Inside a robot joint, three cables of 4 mm pass through a hollow metal flange that turns up to one full turn each way. They have to be held on the turning side, so that the twist stays in the slack behind and never reaches the plugs. They mustn't rub on the metal edge either.

Datum is the flange's outer face, on the axis. Its bore is 18 mm and 6 mm deep; a turning tube of the same bore follows. Beside it, a 6.5 mm hole at a radius of 15.75 mm, which must stay open, lets out a 1.2 mm sensor lead. The lead turns back through the bore to the joint's fixed side, and is to be held with the cables. The cables are tied with ordinary 2.5 mm ties. Allow 20 N of pull at the tie. Dry, up to about 60 °C. 150 a year.

A sleeve, a stop and a holding post in one small piece suit powder printing in PA12, which needs no tool for 150 a year and is kind to cable jackets.

The sleeve fills the flange's 6 mm bore. At 17.8 mm outside it leaves 0.2 mm for adhesive, and its 0.8 mm wall keeps a 16.2 mm way for the cables. A 24 mm collar stops it on the face and stays 0.5 mm clear of the sensor lead's hole. The bore's mouth is chamfered.

From there a blade, 12 x 4 mm, stands 26.75 mm high. Its width takes the three cables side by side, and a flute down its face takes the sensor lead. The tie sits 24 mm up, under a lip that keeps it from slipping off. At 20 N the blade's foot sees less than 20 MPa, under half of what PA12 bears.

CAD program (FreeCAD, mm):

```python
"""Harness post large. Bonded in the output flange's bore, whose mouth is z = 0: it lines that, and holds the harness on the joint's turning side."""

import FreeCAD as App
import Part
from FreeCAD import Vector

PRINT_PLAY = 0.2  # off a printed sleeve's diameter
EDGE, LEAD_IN = 0.4, 0.8  # chamfers


def chamfered(profile):
    """A turned piece's profile, (diameter, z) or (diameter, z, chamfer), as plain corners in the XZ plane."""
    corners, out = [Vector(p[0] / 2, 0, p[1]) for p in profile], []
    for k, (p, here) in enumerate(zip(profile, corners)):
        neighbours = corners[k - 1], corners[(k + 1) % len(corners)]
        out += [here + (n - here).normalize() * p[2] for n in neighbours] if len(p) > 2 else [here]
    return out


def half_section(profile):
    """The face to revolve about z."""
    points = chamfered(profile)
    return Part.Face(Part.makePolygon(points + points[:1]))


GAUGE_LEAD = 1.2
LARGE_DRIVE = dict(tube=(18, 22), core=4, tie_off=3)
GUIDE_WALL = 0.8
BLADE_T = 4
BLADE_LIP = 1
FRONT_TIE_Z = 24
CABLE_TIE = (2.5, 1)
LINK_PILOT_H = 4


def liner_sizes(drive):
    """Bore and outside of a printed sleeve that lines the harness's way."""
    return drive["tube"][0] - PRINT_PLAY - 2 * GUIDE_WALL, drive["tube"][0] - PRINT_PLAY


def rounded_block(width, thick, height, corner, radius):
    """A box with its upright edges rounded."""
    block = Part.makeBox(width, thick, height, corner)
    upright = [e for e in block.Edges if e.BoundBox.ZLength > height / 2]
    return block.makeFillet(radius, upright)


def make_blade(drive, foot, tie_z):
    """The three strands lie side by side on its face, toward -y; a lip keeps the cable tie on, and a flute takes the gauges' lead."""
    face, top = drive["tie_off"] + drive["core"] / 2, tie_z + CABLE_TIE[0] / 2 + 1.5
    width = 3 * drive["core"]
    plate, lip = [
        rounded_block(width, thick, top - z0, Vector(-width / 2, face, z0), 1)
        for z0, thick in ((foot, BLADE_T), (top - 1.2, BLADE_T + BLADE_LIP))
    ]
    blade = plate.fuse(lip).removeSplitter()

    r = GAUGE_LEAD / 2
    right, left = Vector(r, face + r, foot), Vector(-r, face + r, foot)
    flute = Part.Wire([
        Part.Arc(right, Vector(0, face + 2 * r, foot), left).toShape(),
        Part.LineSegment(left, Vector(-r, face - r, foot)).toShape(),
        Part.LineSegment(Vector(-r, face - r, foot), Vector(r, face - r, foot)).toShape(),
        Part.LineSegment(Vector(r, face - r, foot), right).toShape(),
    ])
    return blade.cut(Part.Face(flute).extrude(Vector(0, 0, top - foot)))


drive = LARGE_DRIVE

(bore, outside), collar, deep = liner_sizes(drive), drive["tube"][1] + 2, LINK_PILOT_H + 2
blade = make_blade(drive, 0, FRONT_TIE_Z)
section = half_section([(bore, -deep), (outside, -deep, 0.3), (outside, 0), (collar, 0), (collar, 4, EDGE), (bore, 4, LEAD_IN)])
post = section.revolve(Vector(0, 0, 0), Vector(0, 0, 1), 360)

result = post.fuse(blade).removeSplitter()
Part.show(result)
```
